We need the joint between leg and skid for a 26 kg drone's landing gear. There are four, so 4000 a year, and the same part should fit every corner.

Both tubes are 20 x 1 mm aluminium. Datum: where their axes cross, with y along the skid toward its nearer end. The skid runs straight through. The leg comes from above and leans 4° from square to the skid, toward the skid's middle; its end stops 15 mm from the datum. In all, the leg leans 21.5° from upright. Cross holes of 3.1 mm, square to both tubes, are in the skid at y 16 and in the leg 36 mm from the datum.

A foam sleeve begins at y 32. The ground is 16 mm below the skid's axis. A 5 g landing brings 324 N upward, through that sleeve, which ends at y 200 and has its middle at y 116.

Two tubes meet at an odd angle, four times on each aircraft. A moulded tee in PA6-GF30 holds that angle without jigs or welding, and its symmetry lets one shape serve all corners.

The run is 44 mm long, so it ends at y 22, well short of the foam. Its radius of about 12.7 mm leaves 3.3 mm to the ground while the foam is unloaded; a hard landing can squeeze the foam by more, and then the tee touches. The branch is 25 mm across and reaches 50 mm from the datum, which gives the leg 35 mm of socket. Both sockets are reamed to 20.1 mm.

The leg's end rests on a step in the branch. Of 324 N, 324 x cos 21.5° = 301 N goes along the leg; on the tube's 60 mm² that is 5 MPa. The landing load therefore needn't pass through the bolt. It also bends the joint, since it comes in 116 mm from the datum: 324 N x 116 mm = 38 N m, which leg and skid share. Even if the branch took it all, its section modulus of 893 mm³ (25 mm outside, 20.1 mm inside) would keep the stress to 42 MPa, and moist PA6-GF30 bears about 100. A core of about 16 mm below the step keeps the space between the sockets from being solid; the wall there is still 3 to 5.5 mm, against 2.5 mm round the leg. Raised flats give both M3 cross bolts square seats; they work as pins, which keep the tubes from sliding or turning.

The model, in CadQuery:

```python
"""Skid tee."""

import math
import cadquery as cq

DRAFT = 1
RIB_DRAFT = 0.6
SLIP = 0.1  # play of a tube in its reamed socket
LEAD_IN = 0.5
DRILL_POINT = 118
BOSS_D = {3: 8, 4: 10}
LEG_D = 20
SOCKET_D = 25
LEG_LEAN = 21.5
LEG_SWING = 11
TEE_RUN, TEE_L, TEE_STOP, TEE_BOLT, TEE_SKID_BOLT, TEE_CORE = 44, 50, 15, 36, 16, 16.3


def sin(angle):
    return math.sin(math.radians(angle))


def cos(angle):
    return math.cos(math.radians(angle))


def tan(angle):
    return math.tan(math.radians(angle))


TEE_SKEW = math.degrees(math.asin(sin(LEG_LEAN) * sin(LEG_SWING)))


def about_x(body, angle):
    return body.rotate((0, 0, 0), (1, 0, 0), angle)


def on_branch(z):
    """The point at height z on the axis of the branch."""
    return (0, -z * sin(TEE_SKEW), z * cos(TEE_SKEW))


def turned(profile):
    """Revolves (diameter, z) points about the z axis."""
    return cq.Workplane("XZ").polyline([(d / 2, z) for d, z in profile]).close().revolve(360, (0, 0), (0, 1))


def peg(d, length, draft=DRAFT):
    """A round boss or cored hole that is d across at its start and widens along z."""
    return turned([(0, 0), (d, 0), (d + 2 * length * tan(draft), length), (0, length)])


def socket(tube, depth):
    """The seat of a tube, with a lead-in; the tube stops on the cone at its end."""
    d = tube + SLIP
    point = depth + d / 2 / tan(DRILL_POINT / 2)
    return turned([(0, -1), (d + 2 * LEAD_IN + 2, -1), (d, LEAD_IN), (d, depth), (0, point)])


CROSS_HOLE = 3.1  # close on an M3 cross bolt
BOLT_SEAT = SOCKET_D + 0.5  # across the two seats of a cross bolt
TEE_CORE_AT = (0, on_branch((TEE_STOP + TEE_L) / 2)[1], 0)
TEE_BOLTS = (on_branch(TEE_BOLT), (0, TEE_SKID_BOLT, 0))


def skid_tee_blank():
    run = turned([(0, -TEE_RUN / 2), (SOCKET_D - 1, -TEE_RUN / 2), (SOCKET_D + 0.3, 2 - TEE_RUN / 2), (SOCKET_D + 0.3, TEE_RUN / 2 - 2), (SOCKET_D - 1, TEE_RUN / 2), (0, TEE_RUN / 2)])
    branch = turned([(0, 0), (SOCKET_D, 0), (SOCKET_D, TEE_L - 1), (SOCKET_D - 1, TEE_L), (0, TEE_L)])
    tee = about_x(run, 90).union(about_x(branch, TEE_SKEW))
    for side in (1, -1):
        for x, y, z in TEE_BOLTS:
            boss = peg(BOSS_D[3] - 1, 2, 10).rotate((0, 0, 0), (0, 1, 0), -90 * side)
            tee = tee.union(boss.translate((x + side * BOLT_SEAT / 2, y, z)))
    return tee.cut(peg(TEE_CORE, 2 * TEE_L, RIB_DRAFT).translate(TEE_CORE_AT))


blank = skid_tee_blank()

run_socket = about_x(socket(LEG_D, TEE_RUN), 90).translate((0, TEE_RUN / 2, 0))
branch_socket = about_x(socket(LEG_D, TEE_L - TEE_STOP), 180).translate((0, 0, TEE_L))
piece = blank.cut(run_socket).cut(about_x(branch_socket, TEE_SKEW))
for at in TEE_BOLTS:
    piece = piece.cut(cq.Workplane("YZ", origin=at).circle(CROSS_HOLE / 2).extrude(BOLT_SEAT, both=True))

result = piece
```
